A robot's swivel is stopped by a small lever that a dog on the turret pushes against a buffer. Design the pin that this lever turns on.

The lever is 25 mm thick and has an eye of 28. It lies on the flat face of a cast-iron boss with a bore of 25, 46 deep and open below. It swings 17° each way and must stay free, but must not lift off. With the swivel drive at peak torque the eye pushes sideways on the pin with about 14 kN, halfway up the lever.

Part of the turret sweeps past 30 mm above the boss's face, so nothing may stand higher. The pin must not work loose in years of knocks. The air is damp and cold. We need 800 a year.

The pin is a cantilever: 14 kN acts 12.6 above the boss. At the 25 mm shank this bends it with 14,000 × 12.6 / 1,534 = 115 MPa, which 42CrMo4 takes easily. It is turned in two chuckings and zinc plated.

The journal is 27.9 across and 25.2 long, so the lever has 0.1 of play in its eye and 0.2 in height. A head 44 across keeps it down. The head is only 3 thick, so the top lies 28.2 above the boss and 1.8 under the sweeping turret.

The step from journal to shank rests on the boss and sets the height. The shank is 0.01 over its bore, a light press fit, and runs out below the boss. There a groove of 23.9 takes a circlip, which holds the pin if the press fit ever loosens.

CAD program (CadQuery, mm):

```python
"""Stop pivot. The boss's face is z = 0, and z points down into the boss: the head lies at negative z."""

import cadquery as cq

CIRCLIPS = {25: (23.9, 1.3, 1.2, 4.4)}  # DIN 471 by shaft: groove and its width, thickness, lug
PRESS = 0.01  # interference at bearing rings (k5, N7) and at the stop pivot's shank
LEAD_IN = 0.5
STOP_T = 25
STOP_JOURNAL, STOP_SHANK, STOP_BOSS = 28, 25, (48, 46)

head_r, journal_r, shank_r = 44 / 2, (STOP_JOURNAL - 0.1) / 2, (STOP_SHANK + PRESS) / 2
bottom, shoulder, top = -STOP_T - 3.2, -STOP_T - 0.2, STOP_BOSS[1] + 5
floor, width = CIRCLIPS[STOP_SHANK][:2]
start = STOP_BOSS[1] + 1

pivot = (
    cq.Workplane("XZ")
    .polyline([
        (0, bottom),
        (head_r - LEAD_IN, bottom),
        (head_r, bottom + LEAD_IN),
        (head_r, shoulder),
        (journal_r, shoulder),
        (journal_r, 0),
        (shank_r, 0),
        (shank_r, top - LEAD_IN),
        (shank_r - LEAD_IN, top),
        (0, top),
    ])
    .close()
    .revolve(360, (0, 0, 0), (0, 1, 0))
)

groove = cq.Workplane("XY", origin=(0, 0, start)).circle(floor).circle(floor / 2).extrude(width)

result = pivot.cut(groove)
```
